A servo rotor of 2.3 kg turns at up to 4,500 rpm and has to be balanced after its magnets are on. One ring at each end of the magnet stack gives the balancing machine metal to remove.

- Seat: a steel shaft, 34.03 mm across (js6). The ring must still grip when both are 100 K warmer than at assembly.
- The front ring fills the 4 mm between a 38 mm shaft collar and the stack. The rear one is the same piece.
- The magnets' ends, at radii of 27 to 31.2 mm, lie against the ring. It must not short their field, and should keep them from creeping endways.
- The stator, with a bore of 64 mm, is lowered over the finished rotor.
- 20,000 rings a year.

Steel here would lead the magnets' field round their ends, and aluminium gives little weight per drilled hole. Brass is non-magnetic and dense: one 5 mm hole through the 4 mm ring, 25 mm off the axis, takes out about 17 g mm. The whole rotor may keep about 12 g mm at grade G2.5, so shallower holes can trim it. None may go right through: it would reach 27.5 mm from the axis, and the drill would cut into the magnets' ends. A hole 3 mm deep to the drill's tip stops short of them and takes out about 8 g mm.

At 58 mm across, the ring's flat face covers the inner 1.5 mm of the magnets' ends and stays 3 mm inside the stator's bore.

Brass outgrows the steel shaft by about 0.03 mm over 100 K. The bore is therefore 33.96 H7, which is at least 0.037 mm tight when cold and still grips when hot. Both bore edges are chamfered 0.5 mm, so either face can lead onto the shaft. It is turned from hollow bar, which saves boring out the middle.

The model, in FreeCAD:

```python
"""Balance ring."""

import FreeCAD as App
import Part
from FreeCAD import Vector

LEAD_IN = 0.5
CORE_BORE = 34
BALANCE_D, BALANCE_T = 58, 4
BALANCE_BORE = CORE_BORE - 0.04  # tighter than the stack's 34 mm bore, since brass outgrows the shaft when hot

ring = Part.makeCylinder(BALANCE_D / 2, BALANCE_T).cut(Part.makeCylinder(BALANCE_BORE / 2, BALANCE_T))
ring = ring.makeChamfer(LEAD_IN, [e for e in ring.Edges if isinstance(e.Curve, Part.Circle)])

result = ring
Part.show(result)
```
